A cylinder's pin must neither turn nor wander out of its lugs, and must still come out for service with a hand key. Design the piece that holds it. The pin is 49.92 mm in diameter. A flat is milled across it, 19.8 mm from its axis, in a groove 8.5 mm wide that begins 0.25 mm below the lug's outer face. The lug has two M8 threads, 31 mm from the pin's axis on the flat's side and 19 mm to either side of the centre line; the screws have round heads of 13 mm. Allow for 2 kN along the pin. Grease and dust are about. We need 24 a year.

A flat plate that lies on the lug and enters the groove stops both movements at once. I make it 8 mm thick, which leaves 0.25 mm on each side in the groove. Its long edge stands 20 mm from the pin's axis, 0.2 mm off the flat, so it slips in easily and the pin can turn only a little before it is caught.

The outline is a plain slot shape, 60 x 22 mm. Its straight edge is 38 mm long, more than the 30 mm that the flat measures across the pin, and the round ends follow the screw heads. The edge overlaps the pin by about 100 mm², so 2 kN gives 20 MPa and mild steel is ample.

It is laser-cut with two 9 mm holes, with no machining or bending, and zinc-plated against the dust and damp.

The model, in build123d:

```python
"""Cylinder keeper."""

import math
from build123d import *

SIDES = (-1, 1)
CLEAR = {4: 4.5, 5: 5.5, 6: 6.6, 8: 9, 10: 11, 12: 13.5, 16: 17.5, 20: 22}  # ISO 273 medium
KEEPER_SCREWS = (40, 28)
EYE_KEEPER = (22, 60, 8)
EYE_KEEPER_SCREWS = (31, 19)


def swung(point, angle):
    """A point of a plane, turned about its origin."""
    turn = math.radians(angle)
    return point[0] * math.cos(turn) - point[1] * math.sin(turn), point[0] * math.sin(turn) + point[1] * math.cos(turn)


def keeper_screws(angle, screws=KEEPER_SCREWS):
    return [swung((screws[0], s * screws[1]), angle) for s in SIDES]


def holes(points, d):
    with Locations(*points):
        Circle(d / 2, mode=Mode.SUBTRACT)


with BuildPart() as keeper:
    with BuildSketch():
        with Locations((EYE_KEEPER_SCREWS[0], 0)):
            SlotOverall(EYE_KEEPER[1], EYE_KEEPER[0], rotation=90)
        holes(keeper_screws(0, EYE_KEEPER_SCREWS), CLEAR[8])
    extrude(amount=EYE_KEEPER[2])

result = keeper.part
```
